The trunk of an animatronic figure turns on a hollow waist shaft. This part joins the trunk's upright to that shaft and carries the trunk's outer shell.

Datum: the shaft's axis and the top face of its flange.

- Shaft: 74 mm flange with four M5 threads on a 60 mm circle, and a 24 mm centring collar that stands 3 mm proud. Cables come up through it.
- Upright: 30 mm square steel tube, 2 mm wall, on the axis and fixed for good. The cables go on inside it.
- Shell: its 3 mm floor lies just under the datum, round the flange, and is held by four M4 x 8 screws from below on a 100 mm circle.
- The M5 screws are driven from above, beside the upright. A 30 mm square beam lies across the upright's top, in line with two of its sides, with its underside 185 mm above the datum. The driver must pass it.
- Load: 30 N m of twist and 20 N m of tilt.
- Two a year.

Every neighbour meets this part on a flat face, so a disc is enough: 6 mm S235, laser-cut and welded to the upright.

The centre hole is 24.3 mm, to find the shaft's collar with little play. It lies within the tube's 26 mm bore, so the cables meet no ledge from the tube.

Four 5.5 mm holes sit on the 60 mm circle, turned 45 degrees to face the tube's corners. Facing its sides, two of them would lie under the beam; here each screw's axis passes 6 mm beside it. About 6 mm remains between a corner and an M5 head, enough for a long driver. The twist loads each screw with 30/(4 x 0.030) = 250 N.

For the shell, four M4 threads lie on the 100 mm circle. Its screws pass the 3 mm floor and take 5 mm of thread. The disc is 116 mm across, which gives them 8 mm of edge. That is twice the screw's diameter.

CAD program (build123d, mm):

```python
"""Spine foot."""

import math
from collections import namedtuple
from build123d import *

Bearing = namedtuple("Bearing", "code bore outside width inner")
B6005 = Bearing("6005", 25, 47, 12, 32)
Cartridge = namedtuple("Cartridge", "name bearing height flange pcd hollow tail bore_groove shaft_groove key first_hole", defaults=[0])
Key = namedtuple("Key", "width height in_shaft in_hub")
WAIST = Cartridge("Waist", B6005, 58, 74, 60, 16, 64, (49.5, 1.85), (23.9, 1.3), Key(8, 5, 3.1, 2), 45)
SPINE_FOOT_D = 116
SPINE_FOOT_T = 6
SHELL_PCD = 100
Z = Vector(0, 0, 1)
CUT = Mode.SUBTRACT
Bore = namedtuple("Bore", "at along d depth kind", defaults=["drill"])  # kind: drill, blind, tap, ream or sunk (countersunk)


def sin(angle):
    return math.sin(math.radians(angle))


def cos(angle):
    return math.cos(math.radians(angle))


def radial(radius, angle, *z):
    return (radius * cos(angle), radius * sin(angle), *z)


def bolt_circle(diameter, count=4, start=45):
    return [radial(diameter / 2, start + 360 * k / count) for k in range(count)]


def outline(points, radius=0, plane=Plane.XY):
    """A closed sketch through points, its corners rounded."""
    with BuildSketch() as sketch:
        with BuildLine():
            Polyline(*points, close=True)
        make_face()
        if radius:
            fillet(sketch.vertices(), radius)
    return plane * sketch.sketch


def drill(bores):
    def tool(b):
        mouth, r = Plane(origin=b.at, z_dir=b.along), b.d / 2
        if b.kind not in ("blind", "sunk"):
            return Solid.make_cylinder(r, b.depth, mouth)
        half = [(r, 0), (r, b.depth), (0, b.depth + 0.6 * r)] if b.kind == "blind" else [(b.d - 0.5, 0), (r, r - 0.5), (r, b.depth), (0, b.depth)]
        return mouth.location * Solid.revolve(outline([(0, 0), *half], plane=Plane.XZ).faces()[0], 360, Axis.Z)

    add([tool(b) for b in bores], mode=CUT)


def through(spots, diameter, thickness, kind="drill"):
    """Holes down through a plate that lies on z = 0."""
    return [Bore((x, y, thickness), -Z, diameter, thickness, kind) for x, y in spots]


def disc_flat(outside, *holes):
    """A disc with holes given as (diameter, spots)."""
    with BuildSketch() as flat:
        Circle(outside / 2)
        for diameter, spots in holes:
            with Locations(*spots):
                Circle(diameter / 2, mode=CUT)
    return flat.sketch


def pilot(c):
    return c.hollow + 8


SPINE_FOOT_BORES = through(bolt_circle(SHELL_PCD), 4, SPINE_FOOT_T, "tap") + through(bolt_circle(WAIST.pcd), 5.5, SPINE_FOOT_T)


def spine_foot_flat():
    return disc_flat(SPINE_FOOT_D, (pilot(WAIST) + 0.3, [(0, 0)]))


flat = spine_foot_flat()
thickness = SPINE_FOOT_T
bores = SPINE_FOOT_BORES

with BuildPart() as piece:
    extrude(flat, amount=thickness, dir=Z)
    if bores:
        drill(bores)

result = piece.part
```
